The lower arm of a welding robot has a round window over its shoulder joint, through which the joint's screws and a grease plug are reached. A cover has to keep spatter and dust out of it and come off for service. The window is 112 mm across, centred on the joint axis. Round it lies a machined seat with four M4 threads equally spaced on a 122 mm circle. Toward the elbow the seat is sunk into the arm, in a recess 134 mm across; at the arm's shoulder end it stands out as a boss 132 mm across. The cover swings with the arm at up to 160°/s and bears no load beyond a knock. 300 a year are needed.

The seat asks for a plain disc. At 132 mm it leaves 1 mm to the wall of the 134 mm recess, ends flush with the boss, and covers a 10 mm wide land for liquid gasket. The four 4.5 mm holes sit in the middle of that land, with 2.75 mm of metal to either edge.

The screws are 86 mm apart, so the sheet must stay flat between them to press the gasket. I take 3 mm 5052 aluminium. It weighs about 110 g, where steel of the same thickness would add 320 g to a link that the shoulder has to lift. Laser cutting gives outline and holes in one step with no tool to pay for. Tumbling takes the edges off before painting.

CAD program (build123d, mm):

```python
"""Shoulder cover. X runs outward along the joint axis, and the seat lies at x = 148."""

import math
from typing import NamedTuple
from build123d import *

COARSE = {3: 0.5, 4: 0.7, 5: 0.8, 6: 1, 8: 1.25, 10: 1.5, 16: 2}
CLEARANCE = {3: 3.4, 4: 4.5, 5: 5.5, 6: 6.6, 8: 9, 10: 11, 16: 18}
LEAD_IN = 0.5  # chamfer of bores and spigots
DRILL_POINT = 140


class Holes(NamedTuple):
    """Like holes in the face that looks toward side; spots are in the two other coordinates."""
    side: str
    level: float
    spots: list
    d: float
    depth: float
    kind: str = "through"  # or tapped, tapped through (no pilot beyond the thread), reamed, bored (with a lead-in), seat (flat-bottomed), cored, notch (from spot to spot)
    fine: float = 0

    @property
    def pitch(self):
        return self.fine or COARSE[self.d]

    @property
    def floor(self):
        return self.level - int(self.side[0] + "1") * self.depth

    @property
    def pilot(self):
        """Diameter and depth of the drill that goes before a tap or a reamer."""
        if self.kind == "reamed":
            return self.d - (0.2 if self.d < 13 else 0.5), self.depth + 1.5
        return round(self.d - self.pitch + 0.01, 1), self.depth + 3 * self.pitch


def ring(pcd, count, start=None, centre=(0, 0)):
    """Spots on a circle; they straddle the first axis unless start gives an angle."""
    return [polar(pcd / 2, (180 / count if start is None else start) + k * 360 / count, centre) for k in range(count)]


def polar(radius, angle, centre=(0, 0)):
    return centre[0] + radius * math.cos(math.radians(angle)), centre[1] + radius * math.sin(math.radians(angle))


ARM_L = 575
COVER_T = 3
ARM_WINDOWS = [Holes("+X", 148, [(0, 0)], 112, 60, "cored"), Holes("+X", 110, [(0, ARM_L)], 89, 42, "cored")]
ARM_COVER_TAPS = [Holes("+X", w.level, ring(w.d + 10, 4, centre=w.spots[0]), 4, 7, "tapped") for w in ARM_WINDOWS]


def spot(axis, level, u=0, v=0):
    return Vector({"X": (level, u, v), "Y": (u, level, v), "Z": (u, v, level)}[axis[-1]])


def site(side, level, u=0, v=0):
    """The plane at a spot of a face that looks toward side."""
    return Plane(spot(side, level, u, v), x_dir=spot(side, 0, 1, 0), z_dir=spot(side, int(side[0] + "1")))


def across(axis, level):
    return Plane(spot(axis, level), x_dir=spot(axis, 0, 1, 0), z_dir=spot(axis, -1 if axis == "Y" else 1))


def outline(points):
    """A polygon; a third number rounds that corner."""
    turn = sum(a[0] * b[1] - a[1] * b[0] for a, b in zip(points, points[1:] + points[:1]))
    with BuildSketch() as sketch:
        Polygon(*[p[:2] for p in (points if turn > 0 else points[::-1])], align=None)
        for p in points:
            if len(p) > 2 and p[2]:
                fillet(sketch.vertices().sort_by_distance((*p[:2], 0))[0], p[2])
    return sketch.face()


def disc(d, centre=(0, 0)):
    return Face(Wire.make_circle(d / 2, Plane((*centre, 0))))


def pad(axis, sketch, start, end, mode=Mode.ADD):
    """Extrudes a sketch along an axis, between two levels."""
    return extrude(across(axis, start) * sketch, amount=end - start, dir=spot(axis, 1), mode=mode)


def turned(axis, profile, centre=(0, 0), mode=Mode.ADD):
    """Revolves (radius, level) points about an axis through centre."""
    plane = site("+" + axis, 0, *centre)
    return revolve(plane.location * (Plane.XZ * outline(profile)), Axis(plane.origin, plane.z_dir), mode=mode)


def drilled(*patterns):
    for h in patterns:
        r = h.d / 2
        wall = [(r + LEAD_IN, 0), (r, -LEAD_IN), (r, -h.depth)] if h.kind == "bored" else [(r, 0), (r, -h.depth)]
        end = [(0, -h.depth)]
        if h.kind in ("tapped", "reamed"):
            d, deep = h.pilot
            end = [(d / 2, -h.depth), (d / 2, -deep), (0, -deep - d / 2 / math.tan(math.radians(DRILL_POINT / 2)))]
        tool = turned("Z", [(0, 0), *wall, *end], mode=Mode.PRIVATE)
        with Locations(*seats(h)):
            add(tool, mode=Mode.SUBTRACT)


def seats(holes, above=0):
    return [site(holes.side, holes.level, *p).offset(above).location for p in holes.spots]


def clearing(taps, thickness):
    """The clearance holes of a plate that lies on tapped holes."""
    return Holes(taps.side, taps.level + int(taps.side[0] + "1") * thickness, taps.spots, CLEARANCE[taps.d], thickness)


joint = 0

window = ARM_WINDOWS[joint]
with BuildPart() as cover:
    pad("X", disc(window.d + 20, window.spots[0]), window.level, window.level + COVER_T)
    drilled(clearing(ARM_COVER_TAPS[joint], COVER_T))

result = cover.part
```
